A wafer robot's forearm turns on this pin, which stands fixed in the upper arm and also passes the blade's suction. Heights are from the upper arm's underside.

- Upper arm: aluminium floor 8 mm thick with an 8.00 mm hole. A suction channel 2 mm deep runs in its underside, below the hole.
- Two bearings 8 × 16 × 5, inner rings 10.6 outside, at 23 to 28 and 39.5 to 44.5.
- A turning hub with an 11 mm bore surrounds the pin from 9 to 23.
- A belt pulley, bore 7.97, sits at 44.5 to 56 and must not slip.
- A turning cover lies at 58. Its spigot, 5.03 across, reaches down to 50, with an O-ring 3.5 × 1 at 52.5.
- Load: 0.6 kg of forearm, blade and wafer, centred 100 mm from the axis. Swing 160°.
- Cleanroom air. 24 a year.

The pin has to be axle, pulley seat and suction pipe in one, so it is turned from 303 stainless, which cuts freely, and drilled through at 3 mm.

The foot is 8.03 mm for a press fit in the arm. It starts 2 mm above the underside and so leaves the suction channel open. A 10 mm collar rests on the arm's floor and carries the lower bearing. It stays under 10.6 mm, so it touches only the inner ring, and clears the turning hub by 0.5 mm.

Above the collar the pin is 8.00 mm. The pulley's 7.97 mm bore grips it with 0.03 mm of interference.

The weight gives 0.6 × 9.81 × 0.10 = 0.59 N m. On the 8 mm section with its 3 mm bore that is 590/49 = 12 MPa, before belt pull.

The top is bored to 5.1 mm. The O-ring keeps (5.1 − 3.5)/2 = 0.8 mm of its 1 mm, a squeeze of 20%. The pin ends 0.5 mm below the turning cover.

The part in CadQuery (millimetres):

```python
"""Elbow pin. z = 0 is the forearm's underside, 38 mm above the upper arm's underside."""

import cadquery as cq

PRESS = 0.03
LINK_H = 20
LINK_FLOOR = 8
ELBOW_SEAT = 6.5  # depth of the forearm's recess, whose floor rests on the upper elbow bearing
UPPER_ARM_Z = 192.5
FOREARM_Z = 230.5
SPIGOT_L = 8


def turned(profile):
    """A profile of (r, z) revolved about z."""
    return cq.Workplane("XZ").polyline(profile).close().revolve(360, (0, 0), (0, 1))


ELBOW_BEARING_Z = (-15, ELBOW_SEAT - 5)


def make_elbow_pin():
    foot, top = UPPER_ARM_Z - FOREARM_Z, LINK_H - 0.5
    return turned([(1.5, foot + 2), (3.7, foot + 2), (4 + PRESS / 2, foot + 2.5), (4 + PRESS / 2, foot + LINK_FLOOR), (5, foot + LINK_FLOOR), (5, ELBOW_BEARING_Z[0]),
                   (4, ELBOW_BEARING_Z[0]), (4, top - 0.5), (3.7, top), (2.8, top), (2.55, top - 0.7), (2.55, top - SPIGOT_L), (1.5, top - SPIGOT_L - 0.6)])


result = make_elbow_pin()
```
